A welding robot's base has a service opening at the back. This part closes it and carries everything that plugs in there. Positions are from the opening's centre, across and up.

1. The opening is 216 x 100 mm, in a flat face 280 x 150 mm. Six M5 threads lie at 0 and ±119 across, ±59 up.
2. It holds two 42-pole connectors. Each needs a 35 x 65 mm cut-out and four M4 screws on 32 x 83 mm, and has locking levers 57 mm wide.
3. It holds a battery case with four D cells, 0.56 kg in all. The case needs a 75 mm square opening and M4 screws at (-43, 25), (-43, -25) and (0, -43) from its own centre.
4. It also takes an M12 x 1 fuse holder, an M6 air fitting and an M5 earth screw.
5. Connectors are changed from outside, with no nuts to hold behind.
6. Workshop dust; 500 a year.

Everything but the fuse holder and the earth screw must screw in from the front, so the plate itself carries the threads. That sets its thickness: 5 mm of mild steel gives seven turns of M4 and five of M6. Thin sheet would need a nut or insert at each of thirteen places.

The blank is 256 x 136 mm with 10 mm corners, which covers the opening by 18 to 20 mm all round. It is laser-cut, then drilled and tapped in a jig, and tumbled to take off the sharp edges. Last it is painted, on the front and the edges only. The earth screw earths the whole base through this plate, so its back and its threads are masked and stay bare. The base's designer is asked to mask the flat face too, over the 256 x 136 mm that the plate covers: paint on either side of this joint could leave the base without an earth.

The two connectors stand side by side at -86 and -18. That is 68 mm apart, so their 57 mm levers clear each other by 11 mm. The battery case takes the other end, centred at (68, 9). Raising it by 9 mm leaves a strip below for the air fitting at (50, -40) and the earth screw at (86, -40). The fuse goes in a 12.5 mm plain hole at (29, -38).

The part in OpenSCAD (millimetres):

```openscad
// Connector panel.

$fn = 96;

CLEARANCE = 5.5;  // M5

PANEL_SIZE = [256, 136];
PANEL_THICK = 5;
PANEL_SCREWS = [for (x = [-119, 0, 119], y = [-59, 59]) [x, y]];
CORNERS = [[1, 1], [-1, 1], [-1, -1], [1, -1]];

// size 10B bulkhead housings
SOCKET_SPOTS = [[-86, 0], [-18, 0]];
SOCKET_CUT = [35, 65];
SOCKET_HOLES = [32, 83];

BATTERY_SPOT = [68, 9];
BATTERY_CUT = [75, 75];
BATTERY_EARS = [[-43, 25], [-43, -25], [0, -43]];

AIR_SPOT = [50, -40];
EARTH_SPOT = [86, -40];
FUSE_SPOT = [29, -38];
FUSE_THREAD = 12;

// tapped holes, at their thread diameters
SOCKET_SCREW = 4;
BATTERY_SCREW = 4;
EARTH_SCREW = 5;  // earths the base: no paint on the plate's back or in its threads
AIR_INLET = 6;

module rounded_rectangle(size, radius) {
    offset(r = radius)
        square([size.x - 2 * radius, size.y - 2 * radius], center = true);
}

module holes(points, d) {
    for (p = points)
        translate(p) circle(d = d);
}

module connector_panel_blank() {
    difference() {
        rounded_rectangle(PANEL_SIZE, 10);
        holes(PANEL_SCREWS, CLEARANCE);
        for (p = SOCKET_SPOTS)
            translate(p) rounded_rectangle(SOCKET_CUT, 2);
        translate(BATTERY_SPOT) rounded_rectangle(BATTERY_CUT, 10);
        holes([FUSE_SPOT], FUSE_THREAD + 0.5);
    }
}

module panel_cuts() {
    for (p = SOCKET_SPOTS)
        translate(p)
            holes([for (c = CORNERS) [c.x * SOCKET_HOLES.x / 2, c.y * SOCKET_HOLES.y / 2]], SOCKET_SCREW);
    translate(BATTERY_SPOT) holes(BATTERY_EARS, BATTERY_SCREW);
    holes([EARTH_SPOT], EARTH_SCREW);
    holes([AIR_SPOT], AIR_INLET);
}

linear_extrude(height = PANEL_THICK)
    difference() {
        connector_panel_blank();
        panel_cuts();
    }
```
